The job is to close the lower end of an acetal housing and guide the lower bearing of a rotary unit. Heights count up from the part's underside.

A shaft comes through with a 27 mm neck, then carries a ball bearing, 32 mm outside, from 0.5 to 4.5 mm. The bearing is already on the shaft when it is pushed in from below, and its outer ring must slide at -25 to +80 °C. A wave washer, 31.6 x 28 mm, presses on it with about 32 N at a working height of 1.6 mm. Above, at 6.9 mm, lies the back of a 34.7 mm seal flange, which pushes down with about 60 N at blow-off.

The housing is 55 mm outside, ends at 3.2 mm and has a 35 mm pocket. It has pilot holes for four countersunk 3 mm screws on a 46 mm circle at 25°. At 45° on the same circle it has four 4 mm ways, through which a 2.5 mm hexagon key must pass. Below the part, a locking ring turned by hand rises to 0.6 mm from the underside, so no screw head may stand out. We build 300 a year.

One bore has to take bearing, spring and spring seat in a row. It is 32.04 mm from the underside up to 6.1 mm: 0.5 mm of lead, 4 mm of bearing and 1.6 mm of wave washer. Above it a lip of 0.8 mm with a 27.5 mm bore carries the spring on one side and backs the seal on the other.

Aluminium 6061 keeps a sliding fit over the whole temperature range; a plastic seat would not. At -25 °C the bore shrinks 0.017 mm more than the bearing, so a G7 bore at its lower limit of 32.009 mm would grip by 0.008 mm. The bore is therefore F7, 32.025 to 32.050 mm, which leaves at least 0.008 mm. The acetal pocket also closes by 0.14 mm on the hub. With 0.1 mm of play it would squeeze the seat, so the hub has 0.2 mm, of which 0.06 mm is left in the cold. The seat is masked during anodising so that its size stays as turned.

The outside is a 55 mm flange, 3.2 mm thick, flush with the housing, and a 34.8 mm hub that centres in the pocket and ends at the seal. The hub's wall round the bearing is 1.4 mm.

The cover screws go in countersunk from below. Four 4 mm holes pass the key. All of it is turned from bar in two set-ups and drilled.

The part in build123d (millimetres):

```python
"""Lower disc. Origin in the middle of the underside."""

from build123d import *

BODY_D = 55
RIM_CHAMFER = 0.6
EDGE = 0.3
LEAD_IN = 0.5
BEARING_OD = 32
BEARING_W = 4
BEARING_SEAT_D = BEARING_OD + 0.04  # F7: the bearing slides from -25 to 80 C
WAVE_H = 1.6
RING_T = 10.5
RING_Z = 14.8  # underside of the locking ring below this disc; heights ending in _Z count from the shaft's lower end
RING_LIFT, RING_GAP = 0.6, 0.6  # the locking ring's travel up to its stop, and the gap then left under this disc
BOLT_CIRCLE = 46
SCREWS = 4
KEY_WAY_D, KEY_WAY_ANGLE = 4, 45  # four ways for the 2.5 mm hexagon key, in line with the housing's
END_POCKET_D = 35
END_HUB_PLAY = 0.2  # the acetal pocket closes by 0.14 at -25 C
END_HUB_D = END_POCKET_D - END_HUB_PLAY
END_LIP = 0.8
END_SCREW_HEAD = 5.6
END_SCREW_ANGLE, END_SCREW_HOLE, END_SCREW_SUNK = 25, 3.4, 0.1
END_SINK_D = END_SCREW_HEAD + 2 * END_SCREW_SUNK
LOWER_DISC_Z = RING_Z + RING_T + RING_LIFT + RING_GAP
LOWER_DISC_T = 3.2
LOWER_BEARING_Z = LOWER_DISC_Z + LEAD_IN
SPRING_SEAT_Z = LOWER_BEARING_Z + BEARING_W + WAVE_H
SPRING_SEAT_BORE = 27.5  # a lip between wave washer and seal ring
LOWER_DISC_H = SPRING_SEAT_Z + END_LIP - LOWER_DISC_Z
UP = (Align.CENTER, Align.CENTER, Align.MIN)


def rims(part, d, z):
    """The circular edges of a diameter at a height."""
    return part.edges().filter_by(GeomType.CIRCLE).filter_by(lambda e: abs(2 * e.radius - d) < 1e-4 and abs(e.arc_center.Z - z) < 1e-4)


def key_ways():
    return PolarLocations(BOLT_CIRCLE / 2, SCREWS, KEY_WAY_ANGLE)


def end_screws():
    return PolarLocations(BOLT_CIRCLE / 2, SCREWS, END_SCREW_ANGLE)


with BuildPart() as disc:
    Cylinder(BODY_D / 2, LOWER_DISC_T, align=UP)
    chamfer(rims(disc, BODY_D, LOWER_DISC_T), RIM_CHAMFER)
    chamfer(rims(disc, BODY_D, 0), EDGE)
    Cylinder(END_HUB_D / 2, LOWER_DISC_H, align=UP)
    Hole(SPRING_SEAT_BORE / 2)
    Cylinder(BEARING_SEAT_D / 2, SPRING_SEAT_Z - LOWER_DISC_Z, align=UP, mode=Mode.SUBTRACT)
    chamfer(rims(disc, BEARING_SEAT_D, 0) + rims(disc, END_HUB_D, LOWER_DISC_H), EDGE)
    with key_ways():
        Hole(KEY_WAY_D / 2)
    with end_screws(), Locations(-Plane.XY):
        CounterSinkHole(END_SCREW_HOLE / 2, END_SINK_D / 2, counter_sink_angle=90)

result = disc.part
```
